Behind the encoder of a small servo motor sits a lid that service staff must be able to take off. It keeps splashes and dust out and carries no load.

Datum in mm: the rear housing's back face is z=0, with +z into the housing and +y toward the connectors. The housing is about 55 square and has a 46 bore. Its M3 threads stand at (±23.4,-13) and (±20.3,21.5), for M3x8 pan-head screws. The O-ring has a 43.5 bore and a 1.5 cord. The encoder is 36 across and ends at z=2.5; its leads bend in the space behind it.

Keys for the machine's lower mounting screws pass along lines at (±22.3,-22.3) and need 8 mm diameter. The lid may reach z=-12.

Yearly need: 20,000.

The lid needs a shaped outside and a turned sealing groove, and 20,000 a year repay a die. So I cast it in A380 and turn only the spigot side. An open-and-shut die is enough, because nothing on it is undercut before turning.

The spigot is 45.96 mm across and 5 mm long. Its groove bottom of 43.5 mm leaves 1.25 mm for the 1.5 mm cord, a squeeze of 17%. Its bore stays about 2 mm clear of the encoder.

The plate is 3.5 mm thick at the rim. A raised centre takes the lid to 6.5 mm and gives the leads more depth, while the hollow behind, 28 mm across at its floor, keeps the wall there at 2.5 mm. Outside the hollow the raised part runs on to the rim and is 5.5 to 6.5 mm thick, so the casting may have pores there. The lid carries no load, but no pore may lie open in the turned groove. The centre is cut back round the four screw heads, and both lower corners are relieved for the keys.

An O-ring lid sticks, so the top and bottom edges each have a notch 6 mm wide and 1.5 mm high for a screwdriver.

The part in build123d (millimetres):

```python
"""Rear cover. Z counts from the motor's mounting face, so the rear housing's back face, z=0 in the brief, is at z=-126 here."""

from functools import cache
from math import radians, tan
from build123d import *

FLANGE = 55
BODY, CROWN_R, LAND_R = 54.8, 300, 0.6
RELIEF = 17
RELIEF_R = 5
RELIEF_DRAFT = 1.5
BACK_Z = -126
COVER_Z = -129.5
END_Z = -132.5
PAD_Y = FLANGE / 2
BOSS_TOP, BOSS_LOW, BOSS_ARM, BOSS_SIDE_R, COVER_WALL = 18, -7.5, 16.5, 80, 2.5  # raised centre of the cover
PRY_W, PRY_H, PRY_Y = 6, 1.5, 25  # notches for a screwdriver in the cover's top and bottom edge
EDGE = 0.5  # broken edges, and the lead-in of seats and spigots
CORE_DRAFT = 2
ROOM_D, LID_L, LID_BORE, LID_SEAL = 46, 5, 40.5, 43.5
GROOVE_W = 2
SPIGOT_PLAY = 0.04
COVER_SCREWS = [(23.4, -13), (-23.4, -13), (20.3, 21.5), (-20.3, 21.5)]
LOW = (Align.CENTER, Align.CENTER, Align.MIN)


def slope(angle):
    return tan(radians(angle))


def level(z):
    return Plane.XY.offset(z)


def turned(points, blends=(), radius=1):
    """The solid that an outline of (r, z) sweeps about Z; blends: the corners that are rounded."""
    with BuildPart() as part:
        with BuildSketch(Plane.XZ) as outline:
            Polygon(*points, align=None)
            if blends:
                fillet([outline.vertices().sort_by_distance((*points[k], 0))[0] for k in blends], radius)
        revolve(axis=Axis.Z)
    return part.part


def relief_outline(wall=RELIEF, floor=RELIEF):
    """The corner relief at +X +Y, which clears a mounting screw and its key."""
    lean = 20 * slope(RELIEF_DRAFT)
    with BuildSketch() as relief:
        Polygon((wall, floor), (wall + 20, floor - lean), (wall + 20, floor + 20), (wall - lean, floor + 20), align=None)
        fillet(relief.vertices().sort_by_distance((0, 0, 0))[0], RELIEF_R)
    return relief.sketch


def body_outline(reliefs=(0, 90, 180, 270), pad=False):
    """The crowned square of the body with its corner reliefs; pad: square above the axis, for the connectors."""
    with BuildSketch() as body:
        Rectangle(FLANGE + 1, FLANGE + 1)
        for angle in (0, 180, 270) if pad else (0, 90, 180, 270):
            with Locations(Rot(0, 0, angle + 180) * Pos(CROWN_R - BODY / 2, 0)):
                Circle(CROWN_R, mode=Mode.INTERSECT)
        if pad:
            with Locations((0, FLANGE / 2)):
                Rectangle(2 * FLANGE, FLANGE, mode=Mode.SUBTRACT)
            Rectangle(BODY, PAD_Y, align=(Align.CENTER, Align.MIN))
        for angle in reliefs:
            add(relief_outline(), rotation=angle, mode=Mode.SUBTRACT)
        if reliefs:
            fillet([v for v in body.vertices() if max(abs(v.X), abs(v.Y)) > BODY / 2 - 1 and min(abs(v.X), abs(v.Y)) > 1], LAND_R)
    return body.sketch


def spigot(d, length, seal, z):
    """Outline of a spigot from z forward, with its lead-in and O-ring groove."""
    r, mid = (d - SPIGOT_PLAY) / 2, z + length / 2
    return [(r, z), (r, mid - GROOVE_W / 2), (seal / 2, mid - GROOVE_W / 2), (seal / 2, mid + GROOVE_W / 2), (r, mid + GROOVE_W / 2),
            (r, z + length - EDGE), (r - EDGE, z + length)]


@cache
def cover_skin():
    """Plate and raised centre, which is cut back round the four screws."""
    with BuildPart() as skin:
        with BuildSketch(level(BACK_Z)):
            add(body_outline(reliefs=(180, 270), pad=True))
        extrude(amount=COVER_Z - BACK_Z, taper=1)
        with BuildSketch(level(COVER_Z)) as centre:
            Rectangle(FLANGE, FLANGE)
            for angle, radius in ((0, BOSS_SIDE_R), (90, CROWN_R), (180, BOSS_SIDE_R), (270, CROWN_R)):
                with Locations(Rot(0, 0, angle) * Pos(radius - BODY / 2 + 0.2, 0)):
                    Circle(radius, mode=Mode.INTERSECT)
            for side in (-1, 1):
                with Locations((side * (BOSS_ARM + 10), BOSS_TOP + 10), (side * (BOSS_ARM + 10), BOSS_LOW - 10)):
                    RectangleRounded(20, 20, 3.5, mode=Mode.SUBTRACT)
                with Locations((side * (BOSS_ARM + 10), -FLANGE / 2)):
                    Rectangle(20, 20, mode=Mode.SUBTRACT)
            fillet([v for v in centre.vertices() if max(abs(v.X), abs(v.Y)) > BODY / 2 - 3], 1)
        extrude(amount=END_Z - COVER_Z, taper=3)
        chamfer(skin.faces().sort_by(Axis.Z)[0].edges(), EDGE)
    return skin.part


@cache
def cover_room():
    top, floor = BACK_Z + LID_L + 1, END_Z + COVER_WALL
    return turned([(0, top), (LID_BORE / 2, top), (LID_BORE / 2 - 0.4, BACK_Z - 1), (BOSS_ARM - 1, BACK_Z - 1), (BOSS_ARM - 2.5, floor), (0, floor)], blends=(2, 3, 4))


@cache
def cover_holes():
    with BuildPart() as holes:
        with Locations(*[(x, y, COVER_Z) for x, y in COVER_SCREWS]):
            Cone(3.4 / 2, 3.4 / 2 + 5 * slope(CORE_DRAFT), 5, align=LOW)
    return holes.part


@cache
def cover_notches():
    with BuildPart() as notches:
        with BuildSketch(level(BACK_Z - PRY_H)):
            with Locations((0, PRY_Y + PRY_W / 2), (0, -PRY_Y - PRY_W / 2)):
                RectangleRounded(PRY_W, PRY_W, 1)
        extrude(amount=PRY_H + 1, taper=-2 * CORE_DRAFT)
    return notches.part


with BuildPart() as cover:
    add(cover_skin())
    add(turned([(0, BACK_Z), *spigot(ROOM_D, LID_L, LID_SEAL, BACK_Z), (0, BACK_Z + LID_L)]))
    add(cover_room(), mode=Mode.SUBTRACT)
    add(cover_holes(), mode=Mode.SUBTRACT)
    add(cover_notches(), mode=Mode.SUBTRACT)

result = cover.part
```
